- Wall between an open bin and the electronics box behind it, on a small rover's deck. The box's lid rests on it.
- Datum: deck top, centre line.
- Side walls: inner faces 169 either side. Lid: underside 116 up.
- Deck: 6 mm plywood, reached from below.
- Bin floor: meets the front face from 18 to 24 up. A crane's harness, about 8 mm thick, comes through on the centre line beneath it; rain also gets there.
- An elastic cord, 2 mm, that draws the harness back is anchored at 100 left, 12.5 up.
- Wireless access point on the bin side: M3 screws at 138 left, 60 and 100 up. Its two angled plugs, 30 x 16 mm together, come through at 40 up.
- The lid's 2 mm stay cord is anchored at 163 left, 98 up.
- A 1 kg cube may swing against it at 0.2 m/s.
- Two a year.

Half of 1 kg × (0.2 m/s)² is 0.02 J, so the swinging cube decides nothing. The openings and the joint to the deck do. I use 6 mm plywood, laser-cut and painted, 337.6 mm wide and 116 mm high.

The harness passes through a slot 24 mm wide, from 7 to 18 mm up. Its top is level with the underside of the bin floor. The 7 mm sill below keeps water on the deck from running in through the slot.

A 32 x 18 mm opening takes the access point's two plugs side by side. Its screws and both cords have 3.4 mm holes.

Two tabs, 60 mm either side of the middle, locate the wall in the deck. T-slots at 120 mm take M4 screws from below, with their nuts 10 mm up in the wood, so the wall can be unscrewed.

Left open, the T-slots would let water into the box: they go right through the wall from the deck to 28 mm up, which is 4 mm above the top of the bin floor. Once the screws are tight, I therefore have both slots filled with neutral-cure silicone from the box side, and a bead of it run along the wall's foot; it is cut before the wall is taken out.

CAD program (build123d, mm):

```python
"""Bulkhead, drawn flat as seen from the bin: y is the height above the deck, and +x is the rover's left."""

from build123d import *

T = 6
PLAY = 0.4
TAB = 30
CORNER_R = 2
M3_HOLE = 3.4
M4_HOLE = 4.5
T_SLOT_DEPTH, T_NUT_IN = 28, 10
NUTS = {3: (5.5, 2.4), 4: (7, 3.2)}  # ISO 4032: across flats, height
SIDE_X = 172
SIDE_IN = SIDE_X - T / 2
INNER_W = 2 * SIDE_IN - 2 * PLAY
SIDE_H = 116
CROSS_TAB_X, CROSS_SCREW_X = 60, 120
BIN_H = 18
DUCT_W, SILL = 24, 7  # the crane's harness runs under the bin, and over a sill that keeps water on the deck from running in through the slot
RETRACTOR_X, DUCT_H = 100, (SILL + BIN_H) / 2
STAY_ANCHOR = (163, 98)
RADIO_X = 138
RADIO_HOLES_H = (60, 100)
RADIO_PORT = (32, 18)
RADIO_PORT_H = 40
FOOT = (Align.CENTER, Align.MIN)
SIDES = (-1, 1)


def both(x, ys):
    """Points at -x and +x for each y."""
    return [(side * x, y) for side in SIDES for y in ys]


def holes(points, d):
    with Locations(*points):
        Circle(d / 2, mode=Mode.SUBTRACT)


def tabs(points, length=TAB, angle=0):
    """Tabs that stand one sheet proud of the edge that the points lie on."""
    with Locations(*points):
        Rectangle(length, 2 * T, rotation=angle)


def t_slots(points, angle=0):
    """A slot for an M4 screw that enters the edge, crossed by a pocket for its nut."""
    flats, height = NUTS[4]
    with Locations(*[Pos(p) * Rot(Z=angle) for p in points]):
        Rectangle(M4_HOLE, T_SLOT_DEPTH, align=FOOT, mode=Mode.SUBTRACT)
        with Locations((0, T_NUT_IN)):
            Rectangle(flats + PLAY, height + PLAY, align=FOOT, mode=Mode.SUBTRACT)


def cross_wall(height):
    with BuildSketch() as wall:
        Rectangle(INNER_W + PLAY, height, align=FOOT)
        tabs(both(CROSS_TAB_X, [0]))
        t_slots(both(CROSS_SCREW_X, [0]))  # filled with silicone once the screws are tight, to keep water out of the box
    return wall.sketch


with BuildPart() as wall:
    with BuildSketch():
        add(cross_wall(SIDE_H))
        with Locations((0, DUCT_H)):
            RectangleRounded(DUCT_W, BIN_H - SILL, CORNER_R, mode=Mode.SUBTRACT)
        holes([STAY_ANCHOR, (RETRACTOR_X, DUCT_H), *[(RADIO_X, h) for h in RADIO_HOLES_H]], M3_HOLE)
        with Locations((RADIO_X, RADIO_PORT_H)):
            RectangleRounded(*RADIO_PORT, CORNER_R, mode=Mode.SUBTRACT)
    extrude(amount=T)

result = wall.part
```
